Each drive sits in a plastic tray, which neither screens radio noise nor earths the drive. This part must do both, and let cooling air through. Datum: the bay's centre, its front face and mid-height, in mm, seen from the rear.

The bays are 17.2 apart. The drive's front face is 28.5 in, 15 wide and 69.85 high. The back of the tray's front wall is 25 in, and its rails leave 70.3 clear between them, top to bottom. The tray offers two plastic pegs, 2.4 in diameter, pointing right from a seat 2.8 right of centre, 19.5 in and 14 above and below the middle. Earth is available on steel guides to the right of the tray, between 4.4 and 8.3 from centre. The lower one's face is 38.1 down, flat from 6.2 in; the upper one's is 37.1 up, flat from 7.2 in. The tray slides along them, and the drive's plug first touches its socket 4.6 before home. Earth must be made by then. 48,000 a year.

Fingers that rub on steel at every insertion have to be springs, so the whole shield is 0.3 mm stainless spring steel 301. At 48,000 a year a progressive die pays. Bends have a 1.8 mm inside radius, six thicknesses, so that the hard strip doesn't crack.

A plate 16.6 mm wide closes most of the bay in front of the drive, with seven 4.4 mm holes for air. Two fingers, 3.6 mm wide, run forward and touch the guides 12 mm behind the front. They are on the flat of the lower guide 5.8 mm before home and of the upper one 4.8 mm before, both ahead of the plug at 4.6 mm. The upper finger is bent lower because its guide stands further out. A third finger leans back onto the drive's front face.

If the fingers only just touched, nothing would press them, and the tray's 0.2 mm of play up or down could part one from its guide. So the program draws them in their free shape, which stands 0.6 mm past each contact. Bent back by that, those on the guides press with about 0.9 N, of which the play can take 0.3 N, and the drive's with 1.2 N. The stress stays under 400 MPa even with the play added, and half-hard 301 yields at about 760. The drive is then pushed forward onto its finger before it is screwed down.

Two small flanges with 2.6 mm holes go over the pegs, whose ends are then melted into heads. Neighbouring shields stay 0.6 mm apart, a gap that the emission test must judge. Beside each flange the plate is also open to its edge, 5.2 mm wide and 8.6 mm high, and round the third finger 4.6 mm wide and 14.5 mm high. Both are more than an air hole, and the test must judge them too.

The part in OpenSCAD (millimetres):

```openscad
// Tray shield. Shuts the bay against radio noise. Two fingers press on the
// cage's guides and one on the drive, so that it is earthed before its plug
// mates. They are drawn in their free shape.

$fn = 96;

SIDES = [-1, 1];
T = 1.21;  // 18 gauge
RELIEF = 1.3;
RELIEF_PAST = 0.8;
TAB_W = 6;
DRIVE_L = 100.45;
TRAY_BEZEL = -25;
TRAY_IN = 35.15;
TRAY_OUT = TRAY_IN + 4;
CAGE = TRAY_OUT + 0.2;  // half the clear height
GUIDE_H = [T, 2.2];  // lower, upper
DRIVE_END = TRAY_BEZEL - 3.5 - DRIVE_L;
PARTING = 1;
SHIELD_T = 0.3;
SHIELD_R = 1.8;
SHIELD_EDGE = 8.3;
FINGER_W = 3.6;
PRESS = 0.6;  // the free fingers stand this far past the guides and the drive's face
SHIELD_VENT = 4.4;
SHIELD_VENTS = [for (z = [-26.8, -21.6, -5.2, 0, 5.2, 21.6, 26.8]) [5.2, z]];
PEG_X = PARTING + SHIELD_R;
PEG_Y = -19.5;
PEG_Z = 14;
PEG_D = 2.4;

t = SHIELD_T;
r = SHIELD_R;
edge = SHIELD_EDGE;
y = TRAY_BEZEL - t / 2;
tab = PEG_X + t / 2;
neck = edge - FINGER_W;
root = tab - t / 2 - r - RELIEF_PAST;  // inner end of the tabs' reliefs

function unit(v) = v / norm(v);

// One face of a folded sheet, at distance d to the left of its middle plane.
function bent_side(points, middle, d) =
    let (
        normals = [
            for (i = [0 : len(points) - 2])
                let (w = unit(points[i + 1] - points[i])) [-w.y, w.x]
        ],
        last = len(normals) - 1
    )
    [
        points[0] + normals[0] * d,
        for (i = [1 : last])
            let (
                a = normals[i - 1],
                b = normals[i],
                turn = atan2(a.x * b.y - a.y * b.x, a * b),
                radius = sign(turn) * middle,  // negative for a turn to the right
                centre = points[i] + (a + b) * (radius / (1 + a * b)),
                steps = ceil(abs(turn) * $fn / 360)
            )
            for (j = [0 : steps])
                let (angle = atan2(a.y, a.x) + turn * j / steps)
                centre - [cos(angle), sin(angle)] * (radius - d),
        points[last + 1] + normals[last] * d
    ];

// Sheet folded along a line in its middle plane.
module bent(points, width, t, r) {
    left = bent_side(points, r + t / 2, t / 2);
    right = bent_side(points, r + t / 2, -t / 2);
    linear_extrude(width)
        polygon(concat(left, [for (i = [len(right) - 1 : -1 : 0]) right[i]]));
}

// plate, with the drive finger's window, the tabs' reliefs and the vents
module plate() {
    translate([0, y, 0])
        rotate([90, 0, 0])
            linear_extrude(t, center = true)
                difference() {
                    polygon([
                        [-edge, -34.9], [neck - 1, -34.9], [neck - 1, -32], [edge, -32],
                        [edge, 32], [neck - 1, 32], [neck - 1, 34.9], [-edge, 34.9]
                    ]);
                    translate([-edge, (18 + 32.5) / 2])
                        square([2 * (edge + 1 - neck), 32.5 - 18], center = true);
                    for (s = SIDES)
                        translate([edge, s * PEG_Z])
                            square([2 * (edge - root), TAB_W + 2 * RELIEF], center = true);
                    for (p = SHIELD_VENTS)
                        translate(p)
                            circle(d = SHIELD_VENT);
                }
}

module drive_finger() {
    translate([-edge, 0, 0])
        rotate([90, 0, 90])
            bent([[y, 16], [y, 19], [DRIVE_END + DRIVE_L + t / 2 - PRESS, 31]], FINGER_W, t, r);
}

module guide_finger(s) {
    crest = CAGE - GUIDE_H[s < 0 ? 0 : 1] + PRESS;
    translate([neck, 0, 0])
        rotate([90, 0, 90])
            bent(
                [[y, s * 30], [y, s * 34.2], [-12, s * crest], [-9, s * (crest - 1.4)]],
                FINGER_W, t, r
            );
}

module peg_tab(s) {
    translate([0, 0, s * PEG_Z - TAB_W / 2])
        bent([[root - 1, y], [tab, y], [tab, PEG_Y + 3]], TAB_W, t, r);
}

difference() {
    union() {
        plate();
        drive_finger();

        // guide fingers and peg tabs
        for (s = SIDES) {
            guide_finger(s);
            peg_tab(s);
        }
    }

    // peg holes
    for (s = SIDES)
        translate([tab, PEG_Y, s * PEG_Z])
            rotate([0, 90, 0])
                cylinder(h = 2 * t, d = PEG_D + 0.2, center = true);
}
```
